- One side of a two-piece clamp that joins a drone's leg to its landing skid. There are four such joints.
- Datum: skid axis where the leg's axis meets it; y along the skid, z up the leg, x across both.
- Skid: painted tube, 20 mm, running through.
- Leg: laminate tube, 20 mm, square to the skid, its end at z = 10.5.
- Along the skid, a foam cushion starts 22 mm from the datum on one side.
- The ground is 18 mm below the skid axis, and the leg leans 25° from upright in the x-z plane.
- A hard landing puts 188 N straight up into the joint: 170 N along the leg and 79 N across it.
- Neither tube may be drilled.
- Mud, water, stubble. 16,000 pieces a year.

At 16,000 pieces, one mould for both sides of the clamp is worth arranging. Each half has two 3.2 mm clearance holes at y = 15 and two 2.3 mm pilots at y = -15. Turned face to face, holes meet pilots, and 2.9 mm thread-forming screws go in from both sides without nuts.

PA6-GF30 takes knocks and holds such screws. The shape has no undercut, so a plain two-plate mould makes it. The top face runs 12.6 mm along the draw, and a square one would drag in the mould. So it leans by 1°, from z = 46 at the split to 0.2 mm lower at the crown.

Two half-round seats of 10 mm radius cross at a right angle, with about 3 mm of wall round them. The part is 40 mm long on the skid, so it ends 2 mm short of the cushion. It reaches up to z = 46, so it grips the lowest 35 mm of the leg against the 79 N across it.

The faces stand 0.4 mm back from the middle, so the screws squeeze the tubes before the halves touch. No tube needs a hole.

The model, in build123d:

```python
"""Tee half. Two of these, face to face, clamp a leg (along z) to a skid (along y)."""

import math
from build123d import *

DRAFT = 1
TAPPING_CLEAR, TAPPING_PILOT = 3.2, 2.3  # for 2.9 thread-forming screws
LEG_D = 20
TEE_L, TEE_H, TEE_WALL, TEE_SPLIT, TEE_BOSS = 40, 46, 3, 0.4, 8
TEE_SCREW_Y, TEE_SCREW_Z = 15, (16, 39)


def tan(degrees):
    return math.tan(math.radians(degrees))


def outline(points, corner=0, plane=Plane.XY):
    """A polygon with rounded corners."""
    if sum(a[0] * b[1] - a[1] * b[0] for a, b in zip(points, points[1:] + points[:1])) < 0:
        points = points[::-1]
    with BuildSketch(plane) as sketch:
        Polygon(*points, align=None)
        if corner:
            fillet(sketch.vertices(), corner)
    return sketch.sketch


def turned(profile, axis=Axis.Z):
    """A solid of revolution from (radius, height) points."""
    points = profile if axis == Axis.Z else [(along, radius) for radius, along in profile]
    with BuildPart() as solid:
        revolve(outline(points, plane=Plane.XZ), axis)
    return solid.part


def peg(diameter, start, end, draft=DRAFT):
    """A drafted round boss or core along z, which narrows from start to end."""
    return turned([(0, start), (diameter / 2, start), (diameter / 2 - abs(end - start) * tan(draft), end), (0, end)])


UP = (Align.CENTER, Align.CENTER, Align.MIN)

r = LEG_D / 2
with BuildPart() as half:
    rim, end = r + TEE_WALL + 0.2, TEE_L / 2
    add(turned([(0, -end), (r, -end), (rim, 0.5 - end), (rim, end - 0.5), (r, end), (0, end)]), rotation=(90, 0, 0))
    Cylinder(r + TEE_WALL, TEE_H, align=UP)
    with Locations(*[Pos(0, y, z) * Rot(0, 90, 0) for y in (-TEE_SCREW_Y, TEE_SCREW_Y) for z in TEE_SCREW_Z]):
        add(peg(9, 0, TEE_BOSS))
    split(bisect_by=Plane.YZ.offset(TEE_SPLIT), keep=Keep.TOP)
    split(bisect_by=Plane((0, 0, TEE_H), z_dir=(tan(DRAFT), 0, 1)), keep=Keep.BOTTOM)  # draft on the top face
    Cylinder(r, TEE_L, rotation=(90, 0, 0), mode=Mode.SUBTRACT)
    Cylinder(r, TEE_H, align=UP, mode=Mode.SUBTRACT)
    for y, d in ((TEE_SCREW_Y, TAPPING_CLEAR), (-TEE_SCREW_Y, TAPPING_PILOT)):
        with Locations(*[(0, y, z) for z in TEE_SCREW_Z]):
            Cylinder(d / 2, 30, rotation=(0, 90, 0), mode=Mode.SUBTRACT)

result = half.part
```
